In a powered prosthetic elbow the first gear pair sits outside the gearbox wall. This part carries the outer ends of both its shafts.

- Datum: the elbow axis; x up, y forward, z sideways from the gearbox's mid-plane.
- Shafts: layshaft at (25.13, −4.89), motor pinion at (40.72, 3.06). Each runs in a pressed bush, 8 mm outside and 4 mm long, starting at z = 21.7.
- The gear on the layshaft is 28.7 mm across and ends at z = 21.4.
- Gearbox face at z = 17, with sockets 5.5 mm across and 1 mm deep, and M2.5 threads in them, at (42.5, −11) and (29, 12.5). The sockets are true within 0.02 mm.
- Loads in overload: 600 N in the layshaft's bush, 300 N in the pinion's; 320 N of it reaches the gearbox, with 8 N m of twist.
- The housing leaves 30 mm of radius round the line y = z = 0.
- 200 a year.

Gear centres decide this part. Separate pillars would add a fit at each end, so plate and posts are milled in one piece from 6061, and posts and bush seats are finished in one set-up.

The plate is 3 mm thick from z = 22.1, which clears the gear by 0.7 mm. Its outline is a tight wrap round the two bush seats and two posts, and stays inside the 30 mm radius.

The posts are 5.47 mm across and stand 1 mm deep in the gearbox's sockets, so they, not the screws, set the position. The nearer one passes the gear's teeth with 0.7 mm to spare. Countersunk M2.5 screws run down through both. The two bushes push opposite ways and twist the plate, so one post takes up to about 380 N over 5.1 mm of free length: about 130 MPa, even as a cantilever.

The model, in CadQuery:

```python
"""Gear plate. Carries the outer ends of layshaft and motor pinion; its two posts stand in counterbores of the gearbox."""

import math
import cadquery as cq

CHEEK_OUT = 17
FINE_MODULE = 0.5
PINION_TEETH = 14
ELBOW_GEAR_TEETH = 56
COARSE_MODULE = 0.8
LAY_TEETH = 12
ELBOW_TEETH = 52
LAY_LEAN = -11
MOTOR_LEAN = 27
GEAR_PLATE_AT = 22.1
GEAR_PLATE_T = 3
GEAR_PLATE_R = 6
GEAR_POSTS, GEAR_POST_D, GEAR_POST_SINK = [(42.5, -11), (29, 12.5)], 5.5, 1  # places across the elbow are (up, forward)
LAY_BUSH = (6, 8, 4)
CSK_HEAD = 2.24
CLEARANCE = {1.6: 1.8, 2: 2.2, 2.2: 2.4, 2.5: 2.7, 3: 3.4}


def polar(r, angle, about=(0, 0)):
    return (about[0] + r * math.cos(math.radians(angle)), about[1] + r * math.sin(math.radians(angle)))


LAY_AT = polar(COARSE_MODULE * (LAY_TEETH + ELBOW_TEETH) / 2, LAY_LEAN)
ELBOW_MOTOR_AT = polar(FINE_MODULE * (PINION_TEETH + ELBOW_GEAR_TEETH) / 2, MOTOR_LEAN, LAY_AT)


def outline(plane, *lobes):
    """An anticlockwise outline around round lobes (centre, radius)."""
    following = lobes[1:] + lobes[:1]
    normals = []  # the outward direction of each straight side, in degrees
    for (a, ra), (b, rb) in zip(lobes, following):
        way = math.atan2(b[1] - a[1], b[0] - a[0]) - math.asin((rb - ra) / math.dist(a, b))
        normals.append(math.degrees(way) - 90)
    wire = plane.moveTo(*polar(lobes[0][1], normals[-1], lobes[0][0]))
    for k, ((a, ra), (b, rb)) in enumerate(zip(lobes, following)):
        before, after = normals[k - 1], normals[k]
        middle = before + (after - before) % 360 / 2
        wire = wire.threePointArc(polar(ra, middle, a), polar(ra, after, a)).lineTo(*polar(rb, after, b))
    return wire.close()


def gear_plate_outline():
    first, second = [(place, GEAR_POST_D / 2 + 0.5) for place in GEAR_POSTS]
    plane = cq.Workplane("XY", origin=(0, 0, GEAR_PLATE_AT))
    return outline(plane, (LAY_AT, GEAR_PLATE_R), first, (ELBOW_MOTOR_AT, GEAR_PLATE_R), second)


foot = CHEEK_OUT - GEAR_POST_SINK

# plate, its bores with a lead-in at both ends
plate = (
    gear_plate_outline()
    .extrude(GEAR_PLATE_T)
    .faces(">Z")
    .workplane(origin=(0, 0, 0))
    .pushPoints([LAY_AT, ELBOW_MOTOR_AT])
    .hole(LAY_BUSH[1])
    .edges("%CIRCLE")
    .filter(lambda e: abs(e.radius() - LAY_BUSH[1] / 2) < 1e-4)
    .chamfer(0.3)
)

posts = (
    cq.Workplane("XY", origin=(0, 0, foot))
    .pushPoints(GEAR_POSTS)
    .circle((GEAR_POST_D - 0.03) / 2)
    .extrude(GEAR_PLATE_AT - foot)
    .faces("<Z")
    .edges()
    .chamfer(0.3)
)

# countersunk screws through plate and posts
result = (
    plate.union(posts)
    .faces(">Z")
    .workplane(origin=(0, 0, 0))
    .pushPoints(GEAR_POSTS)
    .cskHole(CLEARANCE[2.5], CSK_HEAD * 2.5, 90)
)
```
